A tape roll on a spindle must not run on when the pull stops, so a friction ring gives it a steady drag of about 0.1 N m. The ring sits between the flat end of a fixed housing, 40 mm in diameter with a shielded ball bearing flush in its 32 mm bore, and a steel disc of the same diameter that turns with the spindle and is pushed toward the housing by a spring. Measured from the housing's end, a retaining clip of 23 mm diameter stands out 1.3 mm and a shaft shoulder 4 mm; the disc has a recess 25 mm wide and 4.5 mm deep that passes over both. Up to 4 mm is free for the ring. It runs slowly and dry inside a closed housing. Yearly need: 60.

Steady drag at low speed calls for a soft, dry material that does not grab, so this is a flat ring of felt. At 60 a year a laser cuts it from sheet without a die.

The outside is 40 mm, to use the whole face of disc and housing. The bore is 26 mm: it clears the 23 mm clip by 1.5 mm all round and stays just outside the disc's recess. The mean radius is then 16.5 mm. Taking friction as 0.3, a drag of 0.1 N m needs 0.1 / (0.3 × 0.0165) = 20 N from the spring. Spread over 726 mm², that is only 0.03 N/mm².

It is 3 mm thick. The recess is deeper than the shoulder is high, so the disc can follow until the felt is worn through. The ring is glued to the housing's rim, outside the bearing, which keeps the rubbing on the smooth steel side.

The model, in OpenSCAD:

```openscad
// Brake felt.

$fn = 96;

HOUSING_D = 40;
FELT_T = 3;

bore = 26;
d = HOUSING_D;
length = FELT_T;

eps = 0.01;

module ring(bore, d, length) {
    difference() {
        cylinder(d = d, h = length);
        translate([0, 0, -eps])
            cylinder(d = bore, h = length + 2 * eps);
    }
}

ring(bore, d, length);
```
